- Emergency link in a limit switch. When a contact sticks, it turns the slider's last downward travel into a lift of the contact carrier.
- Datum: its pivot, a fixed pin 2.2 mm thick and 2.9 mm long.
- Slider lug: comes down over the inner side, from the centre of the switch to 2.4 mm short of the pivot. Its underside goes from 3.7 mm to 0.3 mm above the pivot.
- Carrier peg: 2.4 to 4.2 mm outside the pivot, underside 0.3 mm above it at rest. Lift it about 1.5 mm by the end of the lug's travel.
- The chamber floor is 2.2 mm below the pivot and the side wall 4.35 mm outside it. The slider's bar runs 4.4 mm inside the pivot; 3.1 mm of depth is free along the pin.
- Load: half of a 10 N weld, so 5 N at the peg.
- One on each side of the switch, mirrored: 200,000 a year, fitted by hand.

One shape should serve both sides and go in any way round, so the rocker is symmetric: a hub with two equal arms. The lug and the peg overlap their ends at 3.1 mm from the pivot, which sets the arm length and gives a one-to-one motion.

The ends are round, 2.2 mm across, so they roll under lug and peg as the rocker tips. They reach 4.2 mm from the pivot, which leaves 0.15 mm to the side wall and 0.2 mm to the slider's bar. With the lug at its lowest, the inner end is 0.775 mm down and the outer end as much up. That puts the peg's underside 1.87 mm above the pivot, a lift of 1.55 mm.

The 4.1 mm hub clears the floor by 0.15 mm and turns on the pin with a 2.4 mm bore. The arms are 1.6 mm high and 2.8 mm thick. Even taken over the full arm, 5 N gives only 16 / 1.2 = 13 MPa, which glass-filled nylon (PA6-GF30 V0) carries easily. It is moulded in a plain two-part tool.

The model, in FreeCAD:

```python
"""Rocker."""

import math

import FreeCAD as App
import Part
from FreeCAD import Vector

ROCKER_T = 2.8
ROCKER_ARM, ROCKER_TIP, ROCKER_NECK, ROCKER_HUB, ROCKER_PIN = 3.1, 2.2, 1.6, 4.1, 2.2

# where the neck's sides meet the hub and the tips
z = ROCKER_NECK / 2
hub_x = math.sqrt((ROCKER_HUB / 2) ** 2 - z**2)
tip_x = ROCKER_ARM - math.sqrt((ROCKER_TIP / 2) ** 2 - z**2)
end_x = ROCKER_ARM + ROCKER_TIP / 2

outline = [
    Part.Arc(Vector(hub_x, 0, z), Vector(0, 0, ROCKER_HUB / 2), Vector(-hub_x, 0, z)),
    Part.LineSegment(Vector(-hub_x, 0, z), Vector(-tip_x, 0, z)),
    Part.Arc(Vector(-tip_x, 0, z), Vector(-end_x, 0, 0), Vector(-tip_x, 0, -z)),
    Part.LineSegment(Vector(-tip_x, 0, -z), Vector(-hub_x, 0, -z)),
    Part.Arc(Vector(-hub_x, 0, -z), Vector(0, 0, -ROCKER_HUB / 2), Vector(hub_x, 0, -z)),
    Part.LineSegment(Vector(hub_x, 0, -z), Vector(tip_x, 0, -z)),
    Part.Arc(Vector(tip_x, 0, -z), Vector(end_x, 0, 0), Vector(tip_x, 0, z)),
    Part.LineSegment(Vector(tip_x, 0, z), Vector(hub_x, 0, z)),
]
profile = Part.Face(Part.Wire([curve.toShape() for curve in outline]))
pin_hole = Part.makeCylinder(ROCKER_PIN / 2 + 0.1, ROCKER_T, Vector(0, 0, 0), Vector(0, 1, 0))

rocker = profile.extrude(Vector(0, ROCKER_T, 0)).cut(pin_hole)

result = rocker
Part.show(result)
```
